This upright carries the boom of a washing cart and turns with it. It stands on a spindle with a 61.6 mm spigot, 12 mm high; heights are from the spindle's top face. The base of the boom's fork is fixed at 442 mm. A lift actuator and a gas spring push from lugs whose pins lie 25 mm up and 50 mm ahead of the axis. Inside run a 13.5 mm water pipe, which leaves to the left at 70 mm, and a 14 mm cable, which leaves to the rear at 350 mm through a sealed box with M4 screws at 306 and 394 mm. A shield takes M4 screws in front at 265 and 425 mm. Bending at the foot reaches 1,190 N m. It is hosed down daily; 60 a year.

Pipe and cable must pass up the middle, so a round tube suits, and the spigot asks for a 62 mm bore. I take 70 × 4 mm tube in 304. Its section modulus is 12.95 cm³, so 1,190 N m gives 92 MPa at the foot, under the yield of about 200.

It is sawn to 442 mm, and the spigot centres it for welding. A square foot would lie flush on the 70 mm spindle and leave the weld no groove: a weld 2 mm deep has a section modulus of only 7.06 cm³, and 1,190 N m would give about 170 MPa there. So the foot's outer edge has a 3 mm bevel at 45 degrees. The 1 mm left at the root melts in against the spigot, and the weld takes the whole wall. It is ground flush in front, where the lugs cross it. A wall 10% thick would also shrink the bore to 61.2 mm, too tight for the spigot, so the same turning opens the lowest 13 mm to 62 mm. The 4 mm wall also holds five turns of an M4 thread, so box and shield screw straight into it.

The pipe's hole is on the left, near the neutral axis of the boom's bending. The cable's 24 mm hole is at the back, where bending is high for its height, but at 350 mm up the moment has fallen to about 250 N m.

CAD program (FreeCAD, mm):

```python
"""Column. z is the height above the floor; the spindle's top face, round its spigot, lies at z = 850."""

import FreeCAD as App
import Part
from FreeCAD import Vector

LEFT = Vector(1, 0, 0)
REAR = Vector(0, 1, 0)
FRONT = Vector(0, -1, 0)
UP = Vector(0, 0, 1)


def at(point, axis=UP):
    """A place whose z points along axis."""
    return App.Placement(Vector(*point), App.Rotation(UP, axis))


SKIN = 1.5
COLUMN_D = 70
COLUMN_WALL = 4
COLUMN_FOOT = 850
COLUMN_TOP = 1292
FOOT_BEVEL = 3  # the groove for the weld to the spindle; it leaves 1 mm of the wall at the root
ELBOW = at((COLUMN_D / 2, 0, 920), LEFT)
COLUMN_BOX, COLUMN_WAY_D = at((0, COLUMN_D / 2, 1200), REAR), 24  # over the cable's way out of the column
COLUMN_BOX_SCREWS = [at((0, y, 5)) for y in (-44, 44)]
SHIELD_SCREWS = [at((0, -COLUMN_D / 2 - SKIN, z), FRONT) for z in (1115, 1275)]
LANCE_PIPE_D = 13.5


def hole(place, d, depth):
    """The cylinder to cut for a hole down the -z of a place."""
    return Part.makeCylinder(d / 2, depth, Vector(0, 0, -depth)).transformed(place.toMatrix())


def placed(frame, places):
    return [frame * place for place in places]


height = COLUMN_TOP - COLUMN_FOOT
foot = Vector(0, 0, COLUMN_FOOT)

column = Part.makeCylinder(COLUMN_D / 2, height, foot)
foot_edges = [e for e in column.Edges if abs(e.CenterOfMass.z - COLUMN_FOOT) < 0.01]
column = column.makeChamfer(FOOT_BEVEL, foot_edges)
column = column.cut(Part.makeCylinder(COLUMN_D / 2 - COLUMN_WALL, height, foot))

holes = [hole(ELBOW, LANCE_PIPE_D + 0.2, 10)]
holes.append(hole(COLUMN_BOX, COLUMN_WAY_D, 10))
holes += [hole(place, 4, 15) for place in placed(COLUMN_BOX, COLUMN_BOX_SCREWS)]
holes += [hole(place, 4, 10) for place in SHIELD_SCREWS]

result = column.cut(holes)
Part.show(result)
```
